- Holds up one end of a 235 kg transformer core with its coils, 180 mm above its mounts, so that cables can bend underneath.
- Datum: product's centre, level with the tops of the rubber pads; x right, y rearward, z up, in mm. The right-hand stand is described; the same piece, turned half round, serves on the left.
- Pads, 50 square, at x = 298.5, y = ±110; each has a rubber bush of 25 outside, standing up through the stand.
- Core and clamps rest at z = 180, with M10 bolts at x = 228, y = ±93.2.
- A brace, 3.42 thick, is welded on at x = 262, y = 0, from z = 15 to 160, and runs to the other stand.
- On the left, an M10 bolt for the ground strap at x = -262, y = -28, z = 120.
- A live bar passes at x = 210 to 240, its rear face at y = -123.6; it needs 10 of air.
- Case screws reach in to x = 329.
- Load: 1,150 N down; 2,300 N sideways in freight.
- 4,000 a year.

The pads lie 70.5 mm further out than the clamp bolts, so the stand is a Z: foot outward, top flange inward. The mount nuts are then open from above and the clamp bolts from below. It is 4.76 mm S235 plate, laser cut, bent twice and powder coated.

The foot is 300 mm long, to carry both pads. The top is only 222, which leaves 12.6 mm of air to the live bar; at the foot's length it would run into it. The web tapers between, from z = 25 to 155.

Without the brace, the freight knock would bend the web to 2,300 N x 175 mm / (222 x 4.76² / 6) = 480 MPa, twice the yield of 235. So the web's middle stays plain for the brace's weld, and the strap's hole stands 28 mm to one side. Braced, I estimate 156 MPa, still to be tested.

The 25 mm holes in the foot fit the rubber bushes, so the stand touches only rubber there.

The model, in FreeCAD:

```python
"""Stand. A Z section that lifts the core above the wiring space. Origin: under the inboard face of the web."""

import math

import FreeCAD as App
import Part
from FreeCAD import Vector

ANCHOR_X = 298.5
STACK = 120
LAMINATE = 3.18  # 1/8 in glass polyester
PLATE, PLATE_R, PLATE_CORNER = 4.76, 6, 5  # 3/16 in: clamps, stands and brackets
CLEAR = {6: 6.6, 8: 9, 10: 11, 12: 13.5}  # holes for bolts
MOUNT_Y = 110
BUSH_D = 25
STAND_H, STAND_L, STAND_FLANGE = 180, 300, 63
STAND_TOP_L, STAND_LAND = 222, 25  # the web narrows to the clamps, clear of the live bar; its edges are square at the bends
STAND_X, STAND_BOLT_X = 262, 228  # inboard face of the web; bolts of the clamps
STRAP_Y, STRAP_RISE = 28, 120  # the ground strap's bolt in the stand's web: behind the brace as drawn, ahead of it on the left, where the strap is
CLAMP_Y = STACK / 2 + LAMINATE  # back of a clamp
CLAMP_GAUGE = 30  # from the back to the holes of the flanges
FLANGE_HOLE_Y = CLAMP_Y + CLAMP_GAUGE


def bent_section(path, t, r):
    """Section of sheet t thick, bent to the inside radius r. The metal lies to the left of path."""
    points = [Vector(x, 0, z) for x, z in path]
    ways = [(b - a).normalize() for a, b in zip(points, points[1:])]
    lefts = [Vector(-w.z, 0, w.x) for w in ways]
    across = [p + (a + b) * (t / (1 + a.dot(b))) for p, a, b in zip(points, lefts[:1] + lefts, lefts + lefts[-1:])]
    bends = [r + t if left.dot(way) > 0 else r for left, way in zip(lefts, ways[1:])]
    radii = [0] + bends + [0, 0] + [2 * r + t - bend for bend in reversed(bends)] + [0]
    corners = points + across[::-1]
    edges = []
    start = corners[0]
    for k in range(1, len(corners)):
        corner, radius = corners[k], radii[k]
        if radius == 0:
            edges.append(Part.LineSegment(start, corner).toShape())
            start = corner
            continue
        before = (corner - corners[k - 1]).normalize()
        after = (corners[k + 1] - corner).normalize()
        half_angle = before.getAngle(after) / 2
        setback = radius * math.tan(half_angle)
        a = corner - before * setback
        b = corner + after * setback
        middle = corner + (after - before).normalize() * (radius / math.cos(half_angle) - radius)
        edges.append(Part.LineSegment(start, a).toShape())
        edges.append(Part.Arc(a, middle, b).toShape())
        start = b
    edges.append(Part.LineSegment(start, corners[0]).toShape())
    return Part.Face(Part.Wire(edges))


STAND_PATH = [(-STAND_FLANGE, STAND_H - PLATE), (0, STAND_H - PLATE), (0, 0), (STAND_FLANGE, 0)]

section = bent_section(STAND_PATH, PLATE, PLATE_R)
stand = section.translated(Vector(0, -STAND_L / 2, 0)).extrude(Vector(0, STAND_L, 0))

half = [(STAND_L / 2, 0), (STAND_L / 2, STAND_LAND), (STAND_TOP_L / 2, STAND_H - STAND_LAND), (STAND_TOP_L / 2, STAND_H)]
outline = half + [(-y, z) for y, z in reversed(half)]
outline = Part.makePolygon([Vector(-STAND_FLANGE, y, z) for y, z in outline + outline[:1]])
stand = stand.common(Part.Face(outline).extrude(Vector(2 * STAND_FLANGE, 0, 0))).removeSplitter()

# upright edges at the free ends of the flanges
upright = [e for e in stand.Edges if abs(abs(e.CenterOfMass.x) - STAND_FLANGE) < 0.01 and e.Length < 2 * PLATE]
stand = stand.makeFillet(PLATE_CORNER, upright)

holes = []
for side in (-1, 1):
    holes.append(Part.makeCylinder(BUSH_D / 2, STAND_H, Vector(ANCHOR_X - STAND_X, side * MOUNT_Y, 0)))
    holes.append(Part.makeCylinder(CLEAR[10] / 2, STAND_H, Vector(STAND_BOLT_X - STAND_X, side * FLANGE_HOLE_Y, 0)))
holes.append(Part.makeCylinder(CLEAR[10] / 2, PLATE, Vector(0, STRAP_Y, STRAP_RISE), Vector(1, 0, 0)))
stand = stand.cut(holes)

result = stand
Part.show(result)
```
